An operator steers a balanced load with a loop handlebar. Your part joins the handlebar to the tool column so that it can be taken off for transport.

The column offers a flat vertical pad, 72 mm wide and 86 mm high, with four M8 threads 48 mm apart across and 64 mm apart in height about its centre. The handlebar's upright is a steel tube, 25 mm in diameter. It stands vertically on the pad's centre line and will be welded to your part. Socket screws with 13 mm heads go in from the operator's side, beside the tube.

Reckon with a 250 N push on the loop, 280 mm to one side of the centre. It is an indoor machine, painted after welding; we build 120 a year.

A push of 250 N at 280 mm twists the joint with 70 N m. Across screws 48 mm apart that is 1.46 kN on one pair, little for two M8.

A flat plate between tube and pad is enough. I cut it by laser from S235, which welds easily to the tube. It is 6.35 mm thick. Even with the full 24 mm from centre line to screw as lever, bending is 1,460 × 24 / 578 = 61 MPa.

The outline matches the pad, 72 × 86 mm with 6 mm corners, so no edge stands out where hands pass. The four 9 mm holes give the M8 screws some play for a welded handlebar. The screw heads stand 5 mm clear of the tube, so a key reaches them.

CAD program (FreeCAD, mm):

```python
"""Handle plate."""

import FreeCAD as App
import Part
from FreeCAD import Vector

T6 = 6.35
CLEAR = {4: 4.5, 5: 5.5, 6: 6.6, 8: 9, 10: 11, 12: 13.5, 16: 17.5, 20: 22}  # ISO 273 clearance holes
HANDLE_PLATE = (72, 86)
HANDLE_SCREWS = (48, 64)


def corners(width, height, x=0, y=0):
    """The four corners of a rectangle about (x, y)."""
    return [(x + a * width / 2, y + b * height / 2) for a in (-1, 1) for b in (-1, 1)]


t = T6
hole = CLEAR[8]

width, height = HANDLE_PLATE
plate = Part.makeBox(width, height, t, Vector(-width / 2, -height / 2, 0))
upright = [e for e in plate.Edges if e.BoundBox.ZLength > t / 2]
plate = plate.makeFillet(6, upright)

holes = [Part.makeCylinder(hole / 2, t + 2, Vector(x, y, -1)) for x, y in corners(*HANDLE_SCREWS)]
plate = plate.cut(holes)

result = plate
Part.show(result)
```
